Two battery packs hang in the waist of a walking machine and come out downward for charging. This part carries them and goes in and out with them.

The waist is two upright plates with 48 mm between them. Each has four 5.5 mm holes in a row, 20 and 60 mm to each side of the middle; take that row as zero height. The plates are 6 mm thick in front and 8 mm at the back, and end 6 mm below the row. Each pack is 71 mm wide, 47 mm deep and 130 mm high and weighs 1.15 kg; they stand side by side, 72 mm between centres, with a fuse 8 mm high on top. A deck closes the space 160 mm up.

Allow for a 5 g jolt, 113 N in all. One per machine, three machines a year.

A plain bar between the plates holds the packs from below and ties the plates' lower edges together. It is 144 mm long, just enough for two packs at 72 mm spacing, and 47.9 mm deep. At the gap's full 48 mm it has no play, and can jam between the plates on its way in or out. With 0.1 mm of play it slides, and the screws then draw the plates onto it. More play would do harm: the machine's hip arms turn between the same plates with only 0.1 mm to spare, and the plates could pinch them.

M5 threads go into both long edges, four on each side, 10 mm deep. The bar is 12 mm thick, which leaves 3.5 mm above and below each thread and brings its underside level with the plates' edges. Packs and fuse then end 144 mm up, 16 mm under the deck.

The 113 N jolt is little for this section; the threads decide the material, as they are undone for every charge. I take 7075-T6, milled from plate in two set-ups so that both long faces are square and 47.9 to 47.95 mm apart. The top stays flat and bare for the packs' adhesive tape.

CAD program (OpenSCAD, mm):

```openscad
// Battery bar. The plates' row of holes, the brief's zero height, lies at z = 152; x runs from the middle, and the front plate is toward -y.

$fn = 96;
eps = 0.01;

FRONT_PLATE = [-217, -211];
BACK_PLATE = [-163, -155];
PITCH = 0.8;  // M5

BAR_Y = [FRONT_PLATE[1] + 0.05, BACK_PLATE[0] - 0.05];  // 0.1 of play, to slide between the plates
BAR_Z = [146, 158];
BATTERY_SCREWS = [[-60, 152], [-20, 152], [20, 152], [60, 152]];  // (x, z)

// A blind thread up from the origin, drilled two pitches deeper, to the drill's point.
module tapped(size, pitch, depth) {
    r = size / 2;
    drill_r = (size - pitch) / 2;
    drilled = depth + 2 * pitch;
    rotate_extrude()
        polygon([
            [0, -eps], [r, -eps], [r, depth], [drill_r, depth],
            [drill_r, drilled], [0, drilled + drill_r / tan(59)]
        ]);
}

difference() {
    translate([-72, BAR_Y[0], BAR_Z[0]])
        cube([144, BAR_Y[1] - BAR_Y[0], BAR_Z[1] - BAR_Z[0]]);

    for (p = BATTERY_SCREWS) {
        translate([p[0], BAR_Y[0], p[1]])
            rotate([-90, 0, 0])
                tapped(5, PITCH, 10);
        translate([p[0], BAR_Y[1], p[1]])
            rotate([90, 0, 0])
                tapped(5, PITCH, 10);
    }
}
```
